Design the fixed half of the clamp that holds a welding torch on a robot's bracket. The torch must lift out and go back to the same place.

Datum: the torch's axis, at mid-clamp. The torch's insulating jacket is 36 mm in diameter and free for 31 mm towards the cable and 30 mm towards the nozzle. At the datum it has a 4 mm hole, 3 mm deep, facing the bracket. The bracket's face is 12.7 mm wide and lies 28 mm from the axis, with M6 threads 14 mm and 4 mm dowels 23 mm to either side along the torch; the dowels stand 5 mm proud. The loose half has M5 holes 23.5 mm to each side of the axis and 13 mm up and down the torch. A teaching knob's plate bolts to the side, 30 mm from the axis: M4, ±20 mm along, 21 mm towards the bracket.

A hand loads that plate with 200 N, square to the side, 61 mm cablewards and 22 mm above the bracket's face. 200 a year.

The hand load governs. It twists the foot with 200 × 61 = 12.2 N m, which puts about 265 N on each of the two dowels, 46 mm apart. The 200 N itself adds 100 N to the dowel nearer the cable, which so bears about 365 N. It also rolls the block over the edge of the narrow bracket: 200 × 22 / 6.35 is about 690 N, shared by two M6 screws.

The block is 60 mm wide and 58 mm long, and fits between the ends of the jacket. Its half bore of 36 mm leaves 10 mm of metal above the bracket. The M6 heads sink into that and keep 3.5 mm under them, so the torch covers them.

A 4 mm pin pressed into the bore stands 2.5 mm proud and enters the jacket, so the torch returns to the same depth and turn. The dowel holes slide, as the bracket holds the dowels.

I mill it from 6061-T6 and anodise it. The M5 threads are 12 mm deep, the M4 threads in the side 9 mm.

The part in build123d (millimetres):

```python
"""Clamp base. The torch's axis is z, from the clamp's cable end at z = 0 towards the nozzle; the brief's datum is at z = 29. The bracket's face is at y = -28."""

import math
from typing import NamedTuple
from build123d import *

X, Y, Z = Vector(1, 0, 0), Vector(0, 1, 0), Vector(0, 0, 1)
CUT = Mode.SUBTRACT
PRESS = 0.02
SLIDE = 0.01  # on a hole that slides over a dowel (H7)
LEAD_IN = 0.5
PITCH = {3: 0.5, 4: 0.7, 5: 0.8, 6: 1, 8: 1.25, 10: 1.5, 12: 1.5, 16: 2}  # M12 is a fine thread
TAP_DRILL = {3: 2.5, 4: 3.3, 5: 4.2, 6: 5, 8: 6.8, 10: 8.5, 12: 10.5, 16: 14}
CLEARANCE = {3: 3.4, 4: 4.5, 5: 5.5, 6: 6.6, 8: 9, 10: 11, 12: 13.5, 16: 18}
COUNTERBORE = {3: 6.5, 4: 8, 5: 10, 6: 11, 8: 14, 10: 18}
DRILL_POINT = 140
CLAMP_LENGTH = 58
CLAMP_HALF = 30
CLAMP_DEPTH = 28
CLAMP_BORE = 36
CLAMP_GAP = 1
CLAMP_SCREWS = (23.5, 13)
CLAMP_DOWELS = 23
KEY_PROUD = 2.5


def square_to(axis, at=0.0):
    """The sketch plane across an axis: (y, z) across X, (x, z) across Y, (x, y) across Z."""
    return Plane(axis * at, x_dir=Y if axis.X else X, z_dir=X if axis.X else -Y if axis.Y else Z)


def profile(plane, corners):
    """A polygon; a third number rounds that corner."""
    with BuildSketch(plane) as sketch:
        Polygon(*[corner[:2] for corner in corners], align=None)
        for corner in corners:
            if len(corner) > 2 and corner[2]:
                fillet(sketch.vertices().sort_by_distance(corner[:2])[0], corner[2])
    return sketch.sketch


def pad(axis, outline, start, end, mode=Mode.ADD):
    """Extrudes corners, or a sketch on the XY plane, along an axis."""
    plane = square_to(axis, start)
    extrude(profile(plane, outline) if isinstance(outline, list) else plane * outline, abs(end - start), dir=axis * math.copysign(1, end - start), mode=mode)


def turn(axis, corners, at=(0, 0, 0), mode=Mode.ADD):
    """Revolves (radius, height) corners about an axis through a point."""
    radial = Plane((0, 0, 0), z_dir=axis).x_dir
    revolve(profile(Plane(at, radial, radial.cross(axis)), corners), Axis(at, axis), mode=mode)


def spots(axis, at, pairs):
    """Points on the plane across an axis."""
    return [square_to(axis, at).from_local_coords(pair) for pair in pairs]


def facing(point, way, across=None):
    """The place of a part whose own z points that way."""
    return Plane(point, x_dir=across, z_dir=way).location


class Holes(NamedTuple):
    """Like holes: their mouths, the way into the metal, and their size. kind: drill, flat, tap, ream, seat (bored, with a lead-in) or pocket."""
    kind: str
    mouths: list
    way: Vector
    d: float
    depth: float

    @property
    def drilled(self):
        """Diameter and depth that the drill leaves."""
        if self.kind == "tap":
            return TAP_DRILL[self.d], self.depth + 2 * PITCH[self.d]
        return (round(self.d - 0.2, 1), self.depth + 1) if self.kind == "ream" else (self.d, self.depth)

    @property
    def section(self):
        radius, (core, reach) = self.d / 2, self.drilled
        if self.kind == "seat":
            return [(0, 0), (radius + LEAD_IN, 0), (radius, LEAD_IN), (radius, self.depth), (0, self.depth)]
        if self.kind in ("flat", "pocket"):
            return [(0, -0.5), (radius, -0.5), (radius, self.depth), (0, self.depth)]
        step = [(radius, self.depth), (core / 2, self.depth)] if core < self.d else []
        return [(0, -0.5), (radius, -0.5), *step, (core / 2, reach), (0, reach + core / 2 / math.tan(math.radians(DRILL_POINT / 2)))]


def tapped(mouths, way, size, depth):
    return Holes("tap", mouths, way, size, depth)


def through(mouths, way, size, wall):
    return Holes("drill", mouths, way, CLEARANCE[size], wall + 0.5)


def sunk(mouths, way, size, depth):
    return Holes("flat", mouths, way, COUNTERBORE[size], depth)


def tight(mouths, way, d, depth):
    """Reamed holes that hold their dowels."""
    return Holes("ream", mouths, way, d - PRESS, depth)


def sliding(mouths, way, d, depth):
    """Reamed holes that slide over a dowel."""
    return Holes("ream", mouths, way, d + SLIDE, depth)


def machine(*families):
    """Cuts families of holes into the part being built."""
    for holes in families:
        with BuildPart() as cutter:
            turn(Z, holes.section)
        add([facing(mouth, holes.way) * cutter.part for mouth in holes.mouths], mode=CUT)


CLAMP_FOOT_SCREWS = (-14, 14)
CLAMP_SPLIT = CLAMP_GAP / 2
CLAMP_FOOT_SEAT = -24.5
CLAMP_SPOTS = [(x * CLAMP_SCREWS[0], CLAMP_LENGTH / 2 + z * CLAMP_SCREWS[1]) for x in (-1, 1) for z in (-1, 1)]
CLAMP_FOOT_SPOTS = [(0, CLAMP_LENGTH / 2 + z) for z in CLAMP_FOOT_SCREWS]
KNOB_PLATE_SPOTS = [(-21, CLAMP_LENGTH / 2 + z) for z in (-20, 20)]
CLAMP_BASE_OUTLINE = [(-CLAMP_HALF, -CLAMP_SPLIT), (-CLAMP_HALF, -CLAMP_DEPTH, 2), (CLAMP_HALF, -CLAMP_DEPTH, 2), (CLAMP_HALF, -CLAMP_SPLIT)]
KEY_PIN_HOLE = tight(spots(Y, -CLAMP_BORE / 2, [(0, CLAMP_LENGTH / 2)]), -Y, 4, 8 - KEY_PROUD)  # its pin sets the torch's turn and depth
CLAMP_BASE_HOLES = [
    tapped(spots(Y, -CLAMP_SPLIT, CLAMP_SPOTS), -Y, 5, 12),
    through(spots(Y, -CLAMP_BORE / 2, CLAMP_FOOT_SPOTS), -Y, 6, CLAMP_DEPTH - CLAMP_BORE / 2),
    sunk(spots(Y, -16, CLAMP_FOOT_SPOTS), -Y, 6, -16 - CLAMP_FOOT_SEAT),
    tapped(spots(X, CLAMP_HALF, KNOB_PLATE_SPOTS), -X, 4, 9),
    sliding(spots(Y, -CLAMP_BORE / 2, [(0, CLAMP_LENGTH / 2 + side * CLAMP_DOWELS) for side in (-1, 1)]), -Y, 4, CLAMP_DEPTH - CLAMP_BORE / 2 + 0.5),
    KEY_PIN_HOLE,
]


def clamp_section(outline):
    with BuildSketch() as section:
        add(profile(Plane.XY, outline))
        Circle(CLAMP_BORE / 2, mode=CUT)
    return section.sketch


with BuildPart() as part:
    pad(Z, clamp_section(CLAMP_BASE_OUTLINE), 0, CLAMP_LENGTH)
    machine(*CLAMP_BASE_HOLES)

result = part.part
```
